In the base of an air conditioner for gas-hazard areas, the protective earth wires of four metal parts must meet at one place and be joined to the base pan.

- Wires: four of 2.5 mm², each with an M5 ring lug, 9.5 mm across and 0.8 mm thick. Any one must come off without loosening the others.
- Lug screws: M5 x 10, with toothed washers 10 mm across and 0.6 mm thick.
- Support: two M5 studs, welded to the pan 110 mm apart. Spacers give a seat 5 mm above the pan, and the studs end 20 mm above it. Washer and nut take 5.3 mm of each stud.
- Current flows only in a fault.
- Surroundings: damp air, -5 to 45 °C, a compressor shaking nearby.
- Quantity: 400 a year.

Four lugs that come off singly need four threads, so this is a bar with a screw for each wire. It is sawn from 12 x 8 mm flat brass, 130 mm long, then drilled and tapped in a jig. Brass conducts well and doesn't rust in damp air.

All six holes lie on one line at a pitch of 22 mm: a 6 mm clearance hole for a stud at each end, and four M5 threads between. The lug rings then stand 22 - 9.5 = 12.5 mm apart. The 12 mm width carries the whole of a 10 mm washer.

Thickness follows from the screws and studs. Under lug and washer, 10 - 1.4 = 8.6 mm of screw remains, so 8 mm of brass is threaded right through and the tip has room below. On the studs, 5 + 8 + 5.3 = 18.3 mm of the 20 is used.

At a tapped hole (12 - 5) x 8 = 56 mm² is left, 22 times a wire's section.

The part in OpenSCAD (millimetres):

```openscad
// Earth bar. Four earth wires meet here, each under a screw of its own

$fn = 96;

eps = 0.01;

m5_clear = 6;
earth_bar = [12, 130, 8];
bar_studs = 110;
bar_pitch = 22;
bar_ways = 4;
blind_m5_d = 5;

module hole(d) {
    translate([0, 0, -eps])
        cylinder(h = earth_bar.z + 2 * eps, d = d);
}

difference() {
    translate([-earth_bar.x / 2, -earth_bar.y / 2, 0])
        cube(earth_bar);

    for (s = [-1, 1])
        translate([0, s * bar_studs / 2, 0])
            hole(m5_clear);

    for (k = [0 : bar_ways - 1])
        translate([0, (k - (bar_ways - 1) / 2) * bar_pitch, 0])
            hole(blind_m5_d);  // M5
}
```
